- Two of these carry the filling lid of a drone's seed hopper.
- Datum: the axis of the hinge pin, a 4 mm spring pin that must stay fast in this part.
- The hopper's outer wall is a vertical plane 18 mm in front of the axis. It is 2.5 mm polyethylene. Two M4 × 10 screws with 0.8 mm washers come through from inside, 12 mm apart and 24 mm below the axis.
- The lid's two lugs turn on the pin, one on each side, with 24.4 mm between them.
- When shut, the lid's rear skirt stands about 13 mm in front of the axis.
- The lid must open to 110° and stop there, against a push of 20 N at its front edge, 340 mm away.
- Outdoors, with seed dust and fertiliser.
- 2,000 a year.

Foot, pin eye and stop can all be drawn in one section, so I extrude that section in 6063-T6 and saw it into 24 mm lengths. That leaves 0.2 mm beside each lug. Only the pin hole and two M4 threads are left to drill.

The foot is 8 mm thick. After washer and wall, a 10 mm screw has 6.7 mm left, all of it in thread. The pin hole is 4 mm, so the spring pin grips here and the lid turns round it.

A horn behind the pin catches the lid's skirt at 110°. The 20 N push is 6.8 N m, or 3.4 N m per hinge. About 14 mm from the pin that becomes some 240 N, and the horn's root, nearly 6 mm thick and 24 wide, is stressed to less than 10 MPa. Anodising protects it from fertiliser.

The part in CadQuery (millimetres):

```python
"""Lid hinge."""

import math
import cadquery as cq

MOUTH = (400, 292)
MOUTH_Y = -52
LID_WALL = 2.2
LID_GAP = 2.5
LID_HINGE_AT = (112, 1068)
LID_HINGE_LONG = 24
LID_PIN_D = 4
LID_OPEN = 110
LID_HINGE_BOLTS, LID_HINGE_FOOT = [(-6, 1044), (6, 1044)], 8
FRONT = "XZ"  # sketch (x, z); its normal is -Y
SIDE = "YZ"  # sketch (y, z); its normal is +X


def polar(radius, degrees):
    return radius * math.cos(math.radians(degrees)), radius * math.sin(math.radians(degrees))


MOUTH_BACK = MOUTH_Y + MOUTH[1] / 2


def lid_hinge_section():
    """About the pin. The horn behind it stops the open lid."""
    foot, skirt = MOUTH_BACK - LID_HINGE_AT[0], LID_HINGE_AT[0] - MOUTH_BACK - LID_GAP - LID_WALL - 0.25
    y, z = polar(skirt, 180 - LID_OPEN)
    horn = [(y + dy, z + dz) for dy, dz in (polar(s, 90 - LID_OPEN) for s in (16, 12))]
    return [(foot, -31), (foot + LID_HINGE_FOOT, -31), (foot + LID_HINGE_FOOT, -17), (6, -7), (horn[0][0], 0), *horn, (11, 2), *[polar(6.5, a) for a in (45, 90, 135, 180)], (-9, -6), (foot, -10)]


def make_lid_hinge():
    hinge = cq.Workplane(SIDE).polyline(lid_hinge_section()).close().extrude(LID_HINGE_LONG / 2, both=True)
    pin = cq.Workplane(SIDE).circle(LID_PIN_D / 2).extrude(15, both=True)
    bolts = (
        cq.Workplane(FRONT)
        .pushPoints([(x, z - LID_HINGE_AT[1]) for x, z in LID_HINGE_BOLTS])
        .circle(4 / 2)  # M4
        .extrude(20)
    )
    return hinge.cut(pin).cut(bolts)


result = make_lid_hinge()
```
